Just inside the front of a square instrument case, 89 mm inside, this plate carries display, switch and front frame, and slides in from the front with all of them on. From the case's axis (right, up) and back from the plate's face, M3 studs rise from the floor at -4 and 18, 20.75 back, and M4 studs stand on side surfaces 43.5 out, 7 down and 30.75 back; digits fill 63.4 × 19 at (0, 12), lamps with 4 mm collars sit at (-34, 24), (34, 24) and (19, -25), a flatted 12 mm switch at (-21, -25), and a circuit board 12 back is held at (±32, 33), (-32, -4) and (32, -33). The frame's 2.2 mm screws lie on an 83 mm square, the upper two pull forward with 80 N, and 500 plates are needed a year.

The plate must stand square while its top is pulled forward. It is laser cut from 2 mm 5052-H32, which bends at a radius of one thickness, and measures 88.4 mm to slide in with 0.3 mm a side.

A foot 73 mm wide is bent back onto the floor. Alone it would let the top tip by at least 80 × 86³ / (3 × 70,000 × 59) = 4 mm. So two wings, 62 mm high and 38 mm long, are bent back along the sides with 0.2 mm play and clamped there.

Foot and wings have slots open to the rear, which slide under loosened nuts. The wing slots are flared to find their studs. A push on the front ends against the closed ends of the foot's slots.

Lamp holes are 4.5 mm to pass the collars. The switch hole has a flat, so the switch can't turn. Four 4.2 mm holes take clinched standoffs for the board.

The model, in build123d:

```python
"""Front plate. Its face is z = 0, with the case's axis at the origin, x to the right, y up and z forward, so what lies back is negative; its forked foot and wings slide under four nuts."""

from build123d import *

CASE = 91
SHEET = 1
RELIEF = 2
M3_CLEAR = 3.4
M4_CLEAR = 4.5
CLINCH_HOLE = 4.2
RAIL_Y = 126
BOND_PITCH = 172
BOND_Z = -7
RECESS = 6
BOSS_PITCH = 83
BEZEL_SCREW_CLEAR = 2.6
FILM = 0.25
FILTER_T = 3
WINDOW, WINDOW_R, WINDOW_Z = (64, 20), 1, 12
LAMPS = {"UR": (-34, 24), "OR": (34, 24), "Power": (19, -25)}
SPACER_HOLE = 4.5  # the front plate passes each lamp's flange and spacer
SWITCH_HOLE = 12.2
SWITCH_AT = (-21, -25)
PLATE = 88.4
PLATE_R = 1
FRONT_T = 2
FOOT, FOOT_W, FOOT_STUDS = 26, 73, [(-4, 30), (18, 30)]
WING, WING_SPAN, WING_PLAY, FORK_MOUTH = 38, (-27, 35), 0.2, 7  # wings brace the front plate on the side surfaces with the M4 studs
DISPLAY_HOLES = [(-32, 33), (32, 33), (-32, -4), (32, -33)]
FLAT = 0.6  # keeps the switch from turning in its hole
HALF = CASE / 2
PLATE_Y = RECESS + FILM + FILTER_T
WING_X = HALF - 2 * SHEET - WING_PLAY
WING_STUD = RAIL_Y - BOND_PITCH / 2


def corners(pitch, y=0):
    return [(i * pitch[0] / 2, y + j * pitch[1] / 2) for j in (-1, 1) for i in (-1, 1)]


BOSSES = corners((BOSS_PITCH, BOSS_PITCH))


def holes(places, d):
    """Round holes in the sketch that is open."""
    add([Pos(*at) * Face(Wire.make_circle(d / 2)) for at in places], mode=Mode.SUBTRACT)


def flatted_hole(at, d):
    holes([at], d)
    with Locations((at[0], at[1] + d / 2)):
        Rectangle(d / 2, 2 * FLAT)


def angle(u, v, t):
    """The section of a right-angled bend of inside radius t: its heel at the origin, its legs to u and v."""
    with BuildSketch(mode=Mode.PRIVATE) as s:
        with Locations((2 * u, 2 * v)):
            RectangleRounded(4 * abs(u), 4 * abs(v), 2 * t)
            RectangleRounded(4 * abs(u) - 2 * t, 4 * abs(v) - 2 * t, t, mode=Mode.SUBTRACT)
        Rectangle(2 * abs(u), 2 * abs(v), mode=Mode.INTERSECT)
    return s.sketch


def front_holes(lamp_hole, window):
    holes(LAMPS.values(), lamp_hole)
    if window:
        with Locations((0, WINDOW_Z)):
            RectangleRounded(*WINDOW, WINDOW_R, mode=Mode.SUBTRACT)


sole, heel, (low, high) = SHEET - HALF, 2 * FRONT_T, WING_SPAN
with BuildPart() as p:
    with BuildSketch():
        RectangleRounded(PLATE, PLATE, PLATE_R)
        with Locations((0, sole)):
            Rectangle(FOOT_W + 2 * RELIEF, 2 * (heel + 1), mode=Mode.SUBTRACT)
        with Locations((0, (low + high) / 2)), GridLocations(2 * WING_X, 0, 2, 1):
            Rectangle(2 * (heel + 1), high - low + 2 * RELIEF, mode=Mode.SUBTRACT)
        front_holes(SPACER_HOLE, window=True)
        flatted_hole(SWITCH_AT, SWITCH_HOLE)
        holes(DISPLAY_HOLES, CLINCH_HOLE)
        holes(BOSSES, BEZEL_SCREW_CLEAR)
    extrude(amount=-FRONT_T)
    with BuildSketch(Plane.YZ):
        add(Pos(sole, 0) * angle(heel + 1, -FOOT, FRONT_T))
    extrude(amount=FOOT_W / 2, both=True)
    with BuildSketch(Plane.XZ.offset(-sole)):
        for x, y in FOOT_STUDS:
            SlotCenterPoint((x, -FOOT), (x, PLATE_Y - y), M3_CLEAR)
    extrude(amount=-FRONT_T, mode=Mode.SUBTRACT)
    with BuildSketch(Plane.XZ.offset(-high)):
        add([Pos(side * WING_X, 0) * angle(-side * (heel + 1), -WING, FRONT_T) for side in (-1, 1)])
    extrude(amount=high - low)
    with BuildSketch(Plane.YZ):
        SlotCenterPoint((BOND_Z, -WING), (BOND_Z, PLATE_Y - WING_STUD), M4_CLEAR + 2 * WING_PLAY)
        with Locations((BOND_Z, -WING)):
            Rectangle(FORK_MOUTH, FORK_MOUTH, rotation=45)
    extrude(amount=HALF, both=True, mode=Mode.SUBTRACT)

result = p.part
```
